Each end of our alternator's welded frame needs a seat for the casting that closes it. The two castings fix where the rotor turns, and the air gap is only 2 mm. The seats must therefore run true to the stator's bore, which welding will have moved.

Dimensions are from the shaft axis and the frame's end face. The frame's shell is of 5 mm mild steel with a 600 mm bore, and ends 6 mm inside the end face. Six bars, 15 mm thick, lie against the shell's inside and will be cut to end at your part. Each casting has a spigot of 519.9 mm, 6 mm long, and eight M12 bolts on 556 mm. The bolts reach 15 mm past the joint at one end and 17 mm at the other. There is no access for nuts.

The joint passes up to 2,400 N m and part of the alternator's weight. Quantity: 300 a year, two to a frame.

Since nuts can't be reached, the seat itself has to hold the threads. I make it a plain ring of S235, which welds well to the shell. At 20 mm thick it takes in the whole 15 or 17 mm of bolt and still keeps the tips inside.

The outside is 599.6 mm, so it slips into the shell with 0.2 mm all round. The shell stops 6 mm short of the ring's face, which leaves a corner for the weld, clear of the joint. The bore is 520 mm for the spigot. Between the bore and the M12 threads 12 mm of steel remains.

The blank is laser-cut from plate with stock on its outside, bore and face. The outside is turned to size before welding, because a laser cut in plate this thick can be out by more than the 0.2 mm gap. I don't finish the bore and face before welding, because the heat would spoil them. Once the frame is complete, both rings are faced, bored and tapped in one line with the stator's bore. The torque is easy: 2,400 / 0.278 / 8 = 1.1 kN a bolt.

The model, in build123d:

```python
"""Frame ring."""

from build123d import *

FRAME_BORE = 600
RING_D, RING_T, RING_BORE, RING_CIRCLE = FRAME_BORE - 0.4, 20, 520, 556  # faced, bored and tapped true to the core's bore after all welding
Z = Vector(0, 0, 1)
CUT = Mode.SUBTRACT
ON_BASE = (Align.CENTER, Align.CENTER, Align.MIN)


def boss(d, starts, way, length, mode=Mode.ADD):
    """Cylinders that stand on the points."""
    with Locations(*[Plane(Vector(p), z_dir=way) for p in starts]):
        Cylinder(d / 2, length, align=ON_BASE, mode=mode)


def drill(d, starts, way, depth):
    boss(d, starts, way, depth, CUT)


def circle_of(d, count, z=0, start=0):
    """Points on a pitch circle about z."""
    return [Vector(d / 2, 0, z).rotate(Axis.Z, start + 360 * k / count) for k in range(count)]


def rounded_polygon(corners):
    """A polygon in the sketch; a third number rounds that corner."""
    shape = Polygon(*[c[:2] for c in corners], align=None, mode=Mode.PRIVATE).face()
    for u, v, radius in (c for c in corners if len(c) > 2):
        shape = shape.fillet_2d(radius, [shape.vertices().sort_by_distance((u, v, 0))[0]])
    add(shape)


def turned(profile, mode=Mode.ADD, on=Plane.XY):
    """A body of revolution from (radius, height) points, about the plane's normal."""
    with BuildSketch(Plane(on.origin, on.x_dir, -on.y_dir)) as section:
        rounded_polygon(profile)
    revolve(section.sketch, Axis(on.origin, on.z_dir), mode=mode)


def tube(d, bore, length, z=0):
    turned([(bore / 2, z), (d / 2, z), (d / 2, z + length), (bore / 2, z + length)])


RING_BOLTS = circle_of(RING_CIRCLE, 8)

with BuildPart() as part:
    tube(RING_D, RING_BORE, RING_T)
    drill(12, RING_BOLTS, Z, RING_T)

result = part.part
```
